In a robot's shoulder joint this tube guides a cable bundle about 4 mm thick through the middle, where the bundle may twist 170° each way, and it brings the output's rotation to an encoder at the rear. Measured back from the output face, it is bonded in the output flange, which has a recess 19.1 mm across and 1 mm deep and then an 11.04 mm bore to 3.4 mm; an 11 mm shaft seal turns on it at about 2,000 rpm between 3.7 and 6.7 mm; a motor shaft of 11.6 mm bore turns round it from 7.5 to 57.4 mm; and at the rear come a magnet ring of 10.04 mm bore at 57.9 to 59.5, a spacer to 64, and a 10 × 15 × 4 ball bearing to 68. Loads are slight, grease reaches the seal, and the yearly need is 200.

The tube carries a magnet ring and runs under a seal lip, so it has to be non-magnetic, smooth and free of rust. Stainless 303 is all three. It is turned from tube against the tailstock, which steadies a part 68 mm long with thin walls.

The body is 11 mm across to suit the seal, and has 0.3 mm of air inside the motor shaft. At 57.9 mm it steps down to 10 mm. Magnet ring, spacer and bearing stack against that step, so their places need no setting. An 8 mm bore leaves a 1 mm wall at the journal and gives a 4 mm bundle room to wind. Both ends of the bore are chamfered to protect the wires.

In the flange the 11 mm bore offers only about 2 mm of bond length. A head 19 mm across and 1 mm thick adds a ring of about 170 mm². Six 1.2 mm holes in the head let adhesive in beneath it.

CAD program (CadQuery, mm):

```python
"""Large cable tube."""

import math
import cadquery as cq

PRESS = 0.01  # interference of a thin bearing's seat; the journal of this tube takes half of it, and its bearing also lies against the spacer
LEAD = 0.3
BRIM = 1.5
TUBE_HEAD = 1
HEAD_HOLE, HEAD_HOLE_PCD, HEAD_HOLE_ANGLES = 1.2, 15, range(0, 360, 60)
BOARD_AT = 4.8
RING_END = 3.5
OUTPUT_RING_THICK = 1.6
TUBE_SINK = 0.2

wall, winding, steady, bore, brake = 2, 2.5, (10, 15, 4), 8, 10
board_t, cover_room, cover_wall = 1.6, 4.3, 1.5
ring_width, flange, spline, stack, tube_head = 11, 3, 7, 15, 19

z_floor = -(BOARD_AT + board_t + cover_room)
z_rear = z_floor - cover_wall
z_steady = z_rear + TUBE_SINK
tube = steady[0] + 1

z_spline = -flange - spline
z_ring = z_spline - 0.5
z_brim = z_ring - ring_width
z_house = z_brim - BRIM
z_wall = z_house - wall
z_coil = z_wall - 0.5
z_stack = z_coil - winding
z_coil_end = z_stack - stack - winding
z_plate = z_coil_end - 0.5 - brake


def chamfered(profile):
    """The corners of a profile, with its chamfers drawn out."""
    points = []
    for before, corner, after in zip(profile[-1:] + profile, profile, profile[1:] + profile[:1]):
        if len(corner) == 2:
            points.append(corner)
            continue
        r, z, size = corner
        for other in (before, after):
            step = size / math.dist(other[:2], (r, z))
            points.append((r + (other[0] - r) * step, z + (other[1] - z) * step))
    return points


def tube_profile():
    """The output's encoder ring, the spacer and the tube bearing are stacked against its shoulder."""
    inner, body, journal, head = bore / 2, tube / 2, (steady[0] + PRESS / 2) / 2, tube_head / 2
    shoulder, end = z_plate - RING_END + OUTPUT_RING_THICK, z_plate + z_steady
    return [(inner, 0, LEAD), (head, 0), (head, -TUBE_HEAD), (body, -TUBE_HEAD), (body, shoulder + 1), (body - 0.15, shoulder), (journal, shoulder),
            (journal, end, LEAD), (inner, end, LEAD)]


head_holes = (
    cq.Workplane("XY")
    .polarArray(HEAD_HOLE_PCD / 2, 0, 360, len(HEAD_HOLE_ANGLES))
    .circle(HEAD_HOLE / 2)
    .extrude(-TUBE_HEAD)
)

result = (
    cq.Workplane("XZ")
    .polyline(chamfered(tube_profile()))
    .close()
    .revolve(360, (0, 0), (0, 1))
    .cut(head_holes)
)
```
